Inside the cylinder that bends a subsea arm's wrist, a piston turns 210 bar of oil into push and pull over a 66 mm stroke. It runs in an anodised aluminium bore of 40 mm and screws on to a 16 mm rod with an M12 stud, 22 long, whose first 3.5 mm are relieved; it carries a T-seal for a groove 3.4 wide and 2 deep, and a ring magnet, 28 × 36 × 4, that a sensor outside the barrel follows. The oil port is 5 mm from the barrel's floor, on which the piston comes to rest, and ten pistons a year are enough.

The piston slides on anodised aluminium and must not disturb a magnet, so it is phosphor bronze: it runs well there and is not magnetic. It is turned, grooved and tapped in one chucking, which keeps seal groove and thread concentric.

It is 24 mm long. The front 18 mm are 39.95 across, with the seal groove in the middle. The rear 6 mm are a 28 mm boss that takes the magnet. The boss also meets the barrel's floor first and keeps the wide part off it, so oil from the port gets behind the piston at the end of its stroke.

On the rod side the oil pulls at the thread with 21 × π/4 × (40² − 16²) = 22.2 kN. Over 18.5 mm of M12, with half the thread's cylinder counted, that is 64 MPa of shear.

The push is worse, and a plain front face doesn't bear it. Less the oil on the stud's own end, 21 × π/4 × (40² − 12²) = 24.0 kN comes on the rod's shoulder, which has a 0.8 mm chamfer and so touches such a face only from 12 to 14.4 mm across. On those 50 mm² that is 480 MPa, and phosphor bronze yields at 250 to 400, so the shoulder sinks in and the piston works loose. So the front face has a recess 24.2 across and 3 deep for a hardened stainless washer, 12.2 × 24 × 3. The washer spreads the push over some 210 mm² of bronze, at 114 MPa, and lies round the stud's relief, so no thread is lost. The shoulder presses on the washer itself with 520 MPa, which stainless steel 420 bears at 50 HRC. That steel is magnetic, but the washer travels with the magnet, 15 mm ahead of it, so what it does to the field is the same all along the stroke.

The washer is a piece of its own. The cylinder's designer is asked to add it, and to have it laid in the recess before the piston is screwed on to the rod.

The model, in FreeCAD:

```python
"""Wrist cylinder piston."""

import FreeCAD as App
import Part
from FreeCAD import Vector

SLIP = 0.05  # clearance of the piston in the bore, taken off its diameter
FINE_DEPTH = 2
FINE_WIDTH = 3.4
SMALL_RAM = dict(bore=40, outside=51, rod=16, stud=12, gland=43, eye=26, flats=17, pin=12, bush=14, guide=18, wiper=22, heel=23, shut=166, stroke=66)
PISTON_L = 24


def outline(*corners):
    """A face in the XZ plane through corners (x, z); a third number chamfers that corner."""
    corner_points = [Vector(c[0], 0, c[1]) for c in corners]
    points = []
    for i, c in enumerate(corners):
        corner = corner_points[i]
        if len(c) == 3:
            before = corner_points[i - 1] - corner
            after = corner_points[(i + 1) % len(corners)] - corner
            points += [corner + before * (c[2] / before.Length), corner + after * (c[2] / after.Length)]
        else:
            points.append(corner)
    return Part.Face(Part.makePolygon(points + [points[0]]))


def turned(*profile):
    """Revolves a half section of (diameter, z) about z; a third number as in outline."""
    face = outline(*[(p[0] / 2, *p[1:]) for p in profile])
    return face.revolve(Vector(0, 0, 0), Vector(0, 0, 1), 360)


def ring_groove(d, z, way, depth=FINE_DEPTH, width=FINE_WIDTH):
    """Profile corners of an O-ring groove centred on z, for a profile that runs along way."""
    return [(d, z - way * width / 2), (d - 2 * depth, z - way * width / 2), (d - 2 * depth, z + way * width / 2), (d, z + way * width / 2)]


bore = SMALL_RAM["bore"]
stud = SMALL_RAM["stud"]
length = PISTON_L
boss = 6
recess, recess_depth = 24.2, 3  # for the hardened washer, 12.2 x 24 x 3, that takes the push to the rod's shoulder

d = bore - SLIP
result = turned((stud, -length), (bore - 12, -length, 0.3), (bore - 12, boss - length), (d, boss - length, 0.5), *ring_groove(d, (boss - length) / 2, 1), (d, 0, 0.5),
                (recess, 0), (recess, -recess_depth), (stud, -recess_depth))

Part.show(result)
```
